- Piston rod for the cylinder that closes a log grapple's arms. Bore 63 mm, stroke 136 mm, up to 250 bar.
- The gland guides and seals a 36 mm rod.
- The piston has an M22 × 1.5 hole, threaded 27 mm deep.
- The outer end is welded to a flat on a 55 mm steel eye. The flat lies 24 mm from the eye's pin.
- Fully retracted, the pins are 364 mm apart. The far eye, the base and the piston take 85 mm of that, and this eye's 24 mm comes on top.
- Fully extended, the pins are 500 mm apart.
- The rod pushes with 78 kN and pulls with 52 kN.
- Bark, grit and rain reach the exposed length.
- 60 a year.

Taking 85 and 24 mm from the retracted 364 mm leaves 255 mm between the piston and the eye. The threaded stub adds 25 mm, just short of the hole's 27 mm, so the shoulder seats first.

In compression, 78 kN on a 36 mm rod is 77 MPa. Over 500 mm between pins, Euler's formula gives 680 kN, but the rod is too stocky for it: at 345 MPa the steel yields at about 350 kN. Johnson's formula puts the buckling load at about 305 kN, nearly four times the push, so there is ample reserve. The tightest section is the 19.6 mm neck beside the thread: 52 kN gives 174 MPa there.

S355 covers that, and it can be welded to the eye without preheating, which a higher-carbon rod steel would need. The rod is turned, threaded and ground to 35.9 mm, and hard chrome brings it to 36 mm against grit and rust.

The piston end has a 1 × 3 mm lead-in that eases it through the seals. The eye end has a 4 mm bevel, which gives the weld its depth.

The model, in build123d:

```python
"""Grip rod."""

import math
from build123d import *

ROD_D = 36
ROD_R = (ROD_D - 0.1) / 2                       # under its chrome
SLEEVE_FLAT = 24
WIDE_SLEEVE_FLAT = 29
BASE_T, BASE_SPIGOT = 8, 8
PISTON_L = 40
ROD_THREAD, ROD_STUB = (22, 1.5), 25
GRIP_SHUT = 364
TILT_SHUT = 257


def outline(corners, plane=Plane.XY):
    """A polygon of corners (x, y) or (x, y, radius)."""
    with BuildSketch(plane) as sketch:
        with BuildLine():
            points, ends = [Vector(c[:2]) for c in corners], []
            for k, corner in enumerate(corners):
                a, b = ((points[j % len(points)] - points[k]).normalized() for j in (k - 1, k + 1))
                radius, half = (corner[2] if len(corner) > 2 else 0), math.radians(a.get_angle(b)) / 2
                ends.append([points[k] + way * radius / math.tan(half) for way in (a, b)])
                if radius:
                    ThreePointArc(ends[k][0], points[k] + (a + b).normalized() * radius * (1 / math.sin(half) - 1), ends[k][1])
            for k in range(len(points)):
                Line(ends[k - 1][1], ends[k][0])
        make_face()
    return sketch.sketch


def half_section(profile):
    """Corners (r, z) of a round piece."""
    return outline(profile, Plane.XZ)


GRIP_ROD_L, TILT_ROD_L = (shut - flat - BASE_T - BASE_SPIGOT - PISTON_L - SLEEVE_FLAT for shut, flat in ((GRIP_SHUT, WIDE_SLEEVE_FLAT), (TILT_SHUT, SLEEVE_FLAT)))


def rod_profile(length):
    r, m = ROD_R, ROD_THREAD[0] / 2
    return [(0, -ROD_STUB), (m - 1.2, -ROD_STUB), (m, 1.2 - ROD_STUB), (m, -3), (m - 1.2, -3), (m - 1.2, 0), (r - 1, 0), (r, 3), (r, length - 4), (r - 4, length), (0, length)]


with BuildPart() as rod:
    revolve(half_section(rod_profile(GRIP_ROD_L)), Axis.Z)

result = rod.part
```
